- When power fails, a sprung pin catches this disc and holds a robot arm's joint.
- Shaft: 25 mm. The disc is clamped on it between a 30 mm ring and a 32 mm spring washer with 500 N, and slips at about 2.5 N m.
- The space between ring and washer is 3 mm, z 34 to 37 along the shaft.
- Pin: 5 mm thick, pointing at the axis at z = 35.5. Its tip stands at radius 30.8 when drawn back and can move in by 3 mm.
- The rotor may still be running when the pin drops, at up to 2525 rpm, which is 150° a second at the arm.
- The joint's reducer is 101:1; the arm should settle by no more than one degree before it is held.
- 150 a year, dry.

A pin that drops at any moment needs wide gaps to fall into, and the 101:1 reducer allows them. Six lobes, 10 mm wide, leave the pin about 30° of free rotor travel in each gap. At worst the pin lands on a lobe, and the rotor turns a whole pitch of 60° before the next lobe stops it. At the arm that is 0.6°. The disc's slip then adds to it, so from rest the one degree must be tested. From full speed it is missed: the motor's 225 g rotor alone brings 3.4 J, which take 77° of slip, so the arm runs on by at least 1.4°, and its own swing adds more. The joint's driver therefore needs a reserve of power, to brake the joint to rest before it lets the pin drop. That spares the pin and the disc, but from full speed the one degree is still missed: at its 2.7 N m peak the motor takes 72° to stop its own rotor, 0.7° at the arm, and up to 0.6° follows until the pin catches. The buyer must be told so, and the running arm's stopping distance must be measured and kept clear. No disc cures this: a 5 kg load held 0.8 m out swings with 11 J of its own, which take over a degree more even at the slip's 250 N m at the arm. Whether the joint runs much slower or a longer stop is allowed is the lead engineer's choice.

The lobes end 30 mm from the axis; their corners reach 30.3 mm, 0.5 mm short of the drawn-back pin. The root is 50 mm, so the pin at full stroke overlaps a lobe by 2.2 mm and still clears the root by 2.8 mm. Slipping at 2.5 N m limits the steady push on the pin to about 86 N. It doesn't soften the blow of the disc's own 42 g, about 0.7 J at full speed, so pin and lobes must be tested for that.

Parallel flanks would meet the pin about 15° off its axis and press it outward with about 24 N, against which only friction would hold it. So both flanks of each lobe lean by 15°: the lobe widens outward and is 10 mm wide at radius 28, and the flank lies along the pin and doesn't drive it back. Friction still grips a loaded pin, so the joint's driver must take the arm's weight off it before it is drawn back.

The outline is flat, so it is laser-cut from 3 mm S355 and zinc-plated, with no tool to pay for. The bore is finished to 25.05 mm, so the disc turns freely on the shaft while the clamped faces carry the torque.

The part in CadQuery (millimetres):

```python
"""Large brake disc. Its lower face, at z = 0 here, lies at z = 34 along the shaft."""

import cadquery as cq

PLAY = 0.05
BEARINGS = {6805: (25, 28.8, 37, 7)}  # bore, inner ring, outside, width
SOLENOID_ANGLE = 105
LOBE_FOOT, LOBE_R, LEAN = 23, 28, 0.268  # radii where a lobe begins, inside the root, and where it is tip / 6 wide; the tangent of its flanks' 15°

tip, root, thick = 60, 50, 3
foot, end = (tip / 12 + LEAN * (r - LOBE_R) for r in (LOBE_FOOT, tip / 2))  # half a lobe's width at its two ends

# each lobe widens outward, so that its flank lies along the pin
lobe = (
    cq.Workplane("XY")
    .polyline([(0, -foot), (tip / 2 - LOBE_FOOT, -end), (tip / 2 - LOBE_FOOT, end), (0, foot)])
    .close()
    .extrude(thick)
    .val()
)

result = (
    cq.Workplane("XY")
    .circle(root / 2)
    .circle((BEARINGS[6805][0] + PLAY) / 2)
    .extrude(thick)
    .union(
        cq.Workplane("XY")
        .polarArray(LOBE_FOOT, SOLENOID_ANGLE + 30, 360, 6)
        .eachpoint(lambda loc: lobe.moved(loc))
    )
    .edges("|Z")
    .filter(lambda e: e.Center().Length > tip / 2)
    .fillet(1)  # the lobes' outer corners
)
```
